Two rails run between the crossbars of a drone's landing gear and carry a downward radar. Design the joint where a rail meets a crossbar.

The crossbar is a 20 mm tube that runs straight through. Its axis is the datum. The rail is an 18 mm tube, square to it and at the same height, and its end face stops 12.5 mm from the datum. Both tubes have 1.5 mm walls and a 2.3 mm pilot hole on top: the crossbar's at the crossing, the rail's 9 mm from its end.

Radar and plate weigh about 0.15 kg over four joints. The real load is a hand or a stalk that catches the rail, so allow 100 N along it. Mud and spray are normal. 2,000 a year; a screwdriver is all that the assembler has.

Welding thin tubes square would need a fixture and a fresh heat treatment. A moulded tee in PA6-GF30 sets the angle by its own bores, and two 2.9 mm tapping screws into the pilot holes hold it.

A ring 24 mm long slides on the crossbar, and a socket 18 mm deep takes the rail. Both bores have 0.3 mm of play, so the tubes slide in by hand. The socket ends in a shoulder, 12.5 mm from the datum, that stops the rail before it reaches the crossbar.

The walls are about 2.35 mm, which suits moulding, with a small flat boss under each screw head. Only behind the shoulder, at the top and bottom, do they thicken to 4 mm; a shallow sink mark may show there, but no screw head sits on it. With 100 N along the rail, its screw bears on 2.9 × 2.35 = 6.8 mm² of nylon, about 15 MPa. Both screws face up, so one side of the joint is enough to work from. Three side cores form the bores.

The model, in CadQuery:

```python
"""Rail tee."""

import cadquery as cq

BAR_D = 20
RAIL_D = 18
TEE_WALL = 2.5
TEE_L = 24
TEE_DEPTH = 18
TEE_PLAY = 0.3


def peg(d, height, draft):
    """A drafted boss or core pin that stands on z = 0 and narrows upward."""
    return cq.Workplane("XY").circle(d / 2).extrude(height, taper=draft)


def tee_screws(d):
    """The seats of a tee's two screws: one into the tube that passes through, one into the tube that ends in it."""
    return [(0, 0, d / 2 + TEE_WALL + 0.5), (d / 2 + TEE_WALL + TEE_DEPTH / 2, 0, RAIL_D / 2 + TEE_WALL + 0.5)]


def tee_bores(d):
    """The rooms of the tube that passes through, and of the one that ends on a shoulder."""
    floor = d / 2 + TEE_WALL
    socket = (
        cq.Workplane("YZ")
        .circle(RAIL_D / 2 - 1.5)
        .extrude(floor)
        .union(cq.Workplane("YZ").workplane(offset=floor).circle((RAIL_D + TEE_PLAY) / 2).extrude(TEE_DEPTH))
    )
    return cq.Workplane("XZ").circle((d + TEE_PLAY) / 2).extrude(TEE_L / 2, both=True), socket


d = BAR_D

floor = d / 2 + TEE_WALL
part = (
    cq.Workplane("XZ")
    .circle(floor)
    .extrude(TEE_L / 2, both=True)
    .union(cq.Workplane("YZ").circle(RAIL_D / 2 + TEE_WALL).extrude(floor + TEE_DEPTH))
)
for seat in tee_screws(d):
    part = part.union(peg(8, 3, 10).translate(seat).translate((0, 0, -3)))
for bore in tee_bores(d):
    part = part.cut(bore)
for seat in tee_screws(d):
    part = part.cut(cq.Workplane("XY", origin=seat).circle(1.6).extrude(-5))

result = part
```
